Inside a robot's hollow sliding arm, cables and air tubes lie above a running drive belt. They must never sag onto it.

- The arm is a welded steel box, 190 mm square inside and 1,720 mm long, closed at the rear by an end plate. It is made as two halves, so one side is open during welding.
- Measured from the arm's centre height, the belt's back runs at -59 mm and the undersides of the lowest lines lie at about +3.5 mm.
- Lines enter through the top between 750 and 850 mm from the front. Most run forward, turn up 113 to 139 mm from the front and leave through the top between 80 and 170 mm. The rear motor's two cables run back and leave through the end plate.
- A slot in the side wall, 67 to 143 mm from the front, is for looking down at the belt's front idler.
- Lines weigh up to 2 kg per metre.

A flat sheet across the arm separates lines and belt, with no gap at either wall that a line could slip through. I place it at the arm's centre height, 59 mm above the belt's back and just under the lines.

It starts 100 mm from the front and runs 1,620 mm to the rear end plate. The foremost line turns up 13 mm behind its front edge.

A sheet that starts behind the inspection slot, at 150 mm, is too short. The lines turn up 11 to 37 mm ahead of such an edge, and there a slack one can sag over it onto the belt. With the edge at 100 mm, the slot stays open from 67 to 100 mm, which still shows the idler, whose axle is 68 mm from the front.

It is laser cut from 2 mm DC01 and welded to one half of the arm and to the end plate before the other half closes the box. Held along one long edge, it bends under 20 N per metre of cable by about 0.1 mm, and by less than 1 mm with its own weight. It therefore needs no folded edges.

The sheet is 188 mm wide and lies against the wall that it is welded to. The full 190 mm leaves no play: if a half of the arm comes out slightly narrow, its wall meets the sheet before the seam closes. The 2 mm gap at the unwelded wall lets no line through, as the thinnest is 6 mm.

The model, in FreeCAD:

```python
"""Ram shelf."""

import FreeCAD as App
import Part
from FreeCAD import Vector


def both(size):
    return -size / 2, size / 2


RAM_SIDE = 200
RAM_L = 1720
RAM_WALL = 5
RAM_SHELF_Y, RAM_SHELF_Z = 100, (0, 2)  # it keeps the cables off the belt, and starts ahead of where they turn up
RAM_SHELF_PLAY = 2  # at the right wall, which closes the box last


def make_ram_shelf():
    left, right = both(RAM_SIDE - 2 * RAM_WALL)
    return Part.makeBox(
        right - RAM_SHELF_PLAY - left,
        RAM_L - RAM_SHELF_Y,
        RAM_SHELF_Z[1] - RAM_SHELF_Z[0],
        Vector(left, RAM_SHELF_Y, RAM_SHELF_Z[0]),
    )


result = make_ram_shelf()
Part.show(result)
```
